Needed: the wheel of a servo's second compound gear, which must turn over a fixed boss. 5,000 a year.

- Datum: underside of the wheel, on its axis, z up.
- Boss below: 7 across, up to z 2.55, topped by a bronze thrust flange 3.8 across up to z 2.85.
- Driving pinion: 11 teeth, module 0.3, 20 degrees, shift +0.5, 9 mm away, z -0.3 to 1.6. Ratio 49 : 11.
- Output pinion on this axis: finished, hardened and ground beforehand. Its 9 teeth, module 0.4, shift +0.5, are cut down to 4.2 across from z 2.9 to 5.9 and full above. A 1.98 shaft runs on down into the boss.
- Room: 15.3 across at the bottom. Above z 1.8 a neighbour leaves a radius of 5.8, and another passes at z 6.35.
- Stall: 0.4 N m, with 54 N at the teeth. Greased.

The boss stands where a flat wheel's middle would be, so this one is shaped like a hat. Its hollow is 7.6 across and 2.9 deep, which clears the boss by 0.3 all round and the thrust flange by 0.05. The hat is 9.6 across, so its wall is 1 mm and it keeps clear of the neighbour beside it.

The 49 teeth have a shift of -0.5 for the 9 mm centres, and a face of 1.5, which the driving pinion covers fully.

The crown is 3 mm thick and broached to the shape of the output pinion's shortened teeth, 0.01 tight, with a countersink on top. They carry 0.4 N m at about 24 MPa. Since that pinion arrives hard, the crown has to give: I hob the wheel from 16MnCr5 and case-harden only the rim.

The part in CadQuery (millimetres):

```python
"""Wheel 2."""

import math
import cadquery as cq

LEAD_IN = 0.3  # chamfer on the hat's upper edge
EDGE_BREAK = 0.1
PRESS = 0.01  # interference of the output pinion in the crown
BACKLASH = 0.01  # off each tooth, and more off the wheel


class Gear:
    def __init__(self, module, teeth, shift, backlash=BACKLASH):
        self.module, self.teeth, self.shift, self.backlash = module, teeth, shift, backlash


PRESSURE_ANGLE, ROOT_ROUND = 20, 0.25
WHEEL_2 = Gear(0.3, 49, -0.5, 0.03)
PINION_2 = Gear(0.4, 9, 0.5)
TOPPING = 0.06  # off each outside diameter
WHEEL_2_H = 1.5
HAT_D, HAT_H, HAT_BORE, HAT_DEPTH = 9.6, 5.9, 7.6, 2.9  # wheel 2 covers its boss
STUB_2_D, STUB_2_PILOT = 4.2, 3.4
STUB_SINK_ANGLE = 120


def polar(radius, degrees):
    return radius * math.cos(math.radians(degrees)), radius * math.sin(math.radians(degrees))


def tip_d(gear):
    return gear.module * (gear.teeth + 2 + 2 * gear.shift) - TOPPING


def root_d(gear):
    return gear.module * (gear.teeth - 2.5 + 2 * gear.shift)


def flank(gear, tip, root):
    """One involute flank from root to tip, as radius and degrees from the tooth's middle."""
    pressure, pitch_d = math.radians(PRESSURE_ANGLE), gear.module * gear.teeth
    base_r = pitch_d / 2 * math.cos(pressure)
    thickness = gear.module * (math.pi / 2 + 2 * gear.shift * math.tan(pressure)) - gear.backlash
    at_base = thickness / pitch_d + math.tan(pressure) - pressure
    start = max(base_r, root / 2)
    radii = [start + (tip / 2 - start) * share for share in (0, 0.15, 0.4, 0.7, 1)]
    rolls = [math.acos(base_r / r) for r in radii]
    return [(r, math.degrees(at_base - math.tan(a) + a)) for r, a in zip(radii, rolls)]


def toothed(gear, tip=None, root=None):
    """A gear's outline, with a tooth on +x. The roots are rounded, unless a root circle is given."""
    tip, pitch = tip or tip_d(gear), 360 / gear.teeth
    root, foot_d = (root, root) if root else (root_d(gear), root_d(gear) + 2 * ROOT_ROUND * gear.module)
    side = flank(gear, tip, foot_d)
    foot = side[0][1]
    undercut = side[0][0] > foot_d / 2
    outline = cq.Workplane("XY").moveTo(*polar(foot_d / 2, -foot))
    for k in range(gear.teeth):
        middle = k * pitch
        rising, falling = ([polar(r, middle + way * a) for r, a in side] for way in (-1, 1))
        if undercut:
            outline = outline.lineTo(*rising[0])
        outline = (
            outline.spline(rising[1:], includeCurrent=True)
            .threePointArc(polar(tip / 2, middle), falling[-1])
            .spline(falling[-2::-1], includeCurrent=True)
        )
        if undercut:
            outline = outline.lineTo(*polar(foot_d / 2, middle + foot))
        outline = outline.threePointArc(
            polar(root / 2, middle + pitch / 2), polar(foot_d / 2, middle + pitch - foot)
        )
    return outline.close()


def tight_on(pinion):
    """The pinion's teeth, thinner by the interference."""
    shift = pinion.shift - PRESS / (2 * pinion.module * math.tan(math.radians(PRESSURE_ANGLE)))
    return Gear(pinion.module, pinion.teeth, shift, pinion.backlash)


def stub_hole(pinion, d, pilot):
    """The broached hole in a wheel, tight on tips and flanks of its pinion's shortened teeth."""
    return toothed(tight_on(pinion), d - PRESS, pilot)


def stub_sink(d):
    """The lead-in of that hole, going down from z = 0."""
    mouth = d / 2 + EDGE_BREAK
    depth = mouth / math.tan(math.radians(STUB_SINK_ANGLE / 2))
    return cq.Workplane(obj=cq.Solid.makeCone(0, mouth, depth, pnt=cq.Vector(0, 0, -depth)))


hat = cq.Workplane("XY").circle(HAT_D / 2).extrude(HAT_H).faces(">Z").edges().chamfer(LEAD_IN)

result = (
    toothed(WHEEL_2)
    .extrude(WHEEL_2_H)
    .union(hat)
    .cut(cq.Workplane("XY").circle(HAT_BORE / 2).extrude(HAT_DEPTH))
    .cut(stub_hole(PINION_2, STUB_2_D, STUB_2_PILOT).extrude(HAT_H))
    .cut(stub_sink(STUB_2_D).translate((0, 0, HAT_H)))
)
```
